A round driver board sits in the open dome at the back of a wearable knee motor. The cover shuts the dome, keeps sweat and rain out, and takes the board's heat to the air. Heights are from the dome's rim.

- Dome: 70 mm outside, 65.2 mm bore, with four 6.4 mm bosses at radius 29, at 45 degrees and every 90 from there, tapped M2.5.
- Port: at 0 degrees the board's power socket, 14.5 mm wide, fills a 14.7 mm gap in the rim. It lies level with the rim and carries the O-ring across; silicone seals round it.
- Board: 65 mm across and 1.2 thick, lying on the bosses level with the rim.
- Seal: an O-ring 65 x 1.5 round the board's edge, on the rim. It wants about a fifth of squeeze.
- Heat: a soft thermal pad, 50 mm across and 2 thick, lies on the board's back and needs light pressure.
- Nothing may stand more than 5 mm above the rim, or catch on clothes.

Heat has to leave through this part, so it is aluminium: 6061, turned from bar, with the inside milled round four bosses.

The bosses bear on the board's back at 1.2 mm, so the screws clamp board and cover to the dome in one stack. The board's thickness then also sets the seal: the O-ring is pressed from 1.5 to 1.2 mm, a fifth. Round it hangs a skirt 0.6 mm thick that shields the ring. It ends 0.2 mm short of the dome, because a skirt that touched first would take the clamping off the seal.

The four screws stand inside the O-ring, which therefore can't seal their 2.9 mm holes: under dry heads, sweat and rain would creep through to the board. So each head is bedded in neutral-cure silicone as its screw goes in: a ring of it under the head, with the thread left clean, and what squeezes out wiped off flush. Whenever the cover has been off, the old silicone is peeled away and the heads are bedded afresh.

The top is 1 mm thick with its inner face at 3 mm. That leaves 1.8 mm for the 2 mm pad, a squeeze of a tenth. The whole cover ends 4 mm above the rim. Countersunk M2.5 heads and a 1 mm chamfer leave nothing to catch.

The part in build123d (millimetres):

```python
"""Driver cover. z runs outward from the motor's output face, so the dome's rim lies at z = 33."""

from math import cos, hypot, radians, sin
from build123d import *

CLEARANCE = {2.5: 2.9, 3: 3.4, 4: 4.5, 5: 5.5}  # ISO 273, medium
SUNK_HEAD = 2.24  # ISO 10642: head over shank
ACTUATOR_LENGTH = 37
DOME_D, DOME_WALL, DOME_TOP, DOME_SEAM, DOME_EDGE = 70, 2.4, 1, 33, 1
SEAM_GAP, SKIRT_WALL = 0.2, 0.6  # the cover's skirt shields the seal, and stays clear of the dome so that the screws always squeeze it
COVER_SCREW_R, COVER_ANGLES, COVER_BOSS_D = 29, (45, 135, 225, 315), 6.4
DRIVER_THICK = 1.2


def polar(r, angle, centre=(0, 0)):
    return (centre[0] + r * cos(radians(angle)), centre[1] + r * sin(radians(angle)))


def around(r, angles):
    return [polar(r, a) for a in angles]


def chamfered(profile):
    """The corners of a profile; a third number on a corner is its chamfer."""
    points = []
    for k, (r, z, *chamfer) in enumerate(profile):
        if not chamfer:
            points.append((r, z))
            continue
        for other in (profile[k - 1], profile[(k + 1) % len(profile)]):
            share = chamfer[0] / hypot(other[0] - r, other[1] - z)
            points.append((r + (other[0] - r) * share, z + (other[1] - z) * share))
    return points


def half_section(profile):
    """The sketch that a round piece is revolved from, given as (radius, z)."""
    with BuildSketch(Plane.XZ) as section:
        Polygon(*chamfered(profile), align=None)
    return section.sketch


def corners_between(sketch, r0, r1):
    return [v for v in sketch.vertices() if r0 <= hypot(v.X, v.Y) <= r1]


DOME_BORE = DOME_D - 2 * DOME_WALL
DRIVER_BACK = DOME_SEAM + DRIVER_THICK
DRIVER_COVER = [(DOME_D / 2 - SKIRT_WALL, DOME_SEAM + SEAM_GAP), (DOME_D / 2, DOME_SEAM + SEAM_GAP, 0.2), (DOME_D / 2, ACTUATOR_LENGTH, DOME_EDGE), (0, ACTUATOR_LENGTH), (0, DRIVER_BACK),
                (DOME_D / 2 - SKIRT_WALL, DRIVER_BACK)]


def driver_room(z):
    """The cover's pocket, between the four bosses that press on the board; the dome's room has the same outline."""
    with BuildSketch(Plane.XY.offset(z)) as room:
        Circle(DOME_BORE / 2)
        for angle in COVER_ANGLES:
            with Locations(polar(COVER_SCREW_R + COVER_BOSS_D / 2, angle)):
                SlotCenterToCenter(COVER_BOSS_D, COVER_BOSS_D, rotation=angle, mode=Mode.SUBTRACT)
        fillet(corners_between(room, DOME_BORE / 2 - 0.01, DOME_BORE / 2 + 0.01), 2.6)
    return room.sketch


def sunk_holes(places, size, z, flip=False):
    """Clearance holes with ISO 10642 countersinks in the face at z, to be subtracted."""
    hole_r, head_r, way = CLEARANCE[size] / 2, SUNK_HEAD * size / 2, 1 if flip else -1
    with BuildPart() as one:
        revolve(half_section([(0, z), (head_r, z), (hole_r, z + way * (head_r - hole_r)), (hole_r, z + way * 5), (0, z + way * 5)]), Axis.Z)
    return [Pos(*place) * one.part for place in places]


with BuildPart() as cover:
    revolve(half_section(DRIVER_COVER), Axis.Z)
    extrude(driver_room(DOME_SEAM), ACTUATOR_LENGTH - DOME_TOP - DOME_SEAM, mode=Mode.SUBTRACT)
    # These holes lie inside the O-ring: each screw's head is bedded in neutral-cure silicone.
    add(sunk_holes(around(COVER_SCREW_R, COVER_ANGLES), 2.5, ACTUATOR_LENGTH), mode=Mode.SUBTRACT)

result = cover.part
```
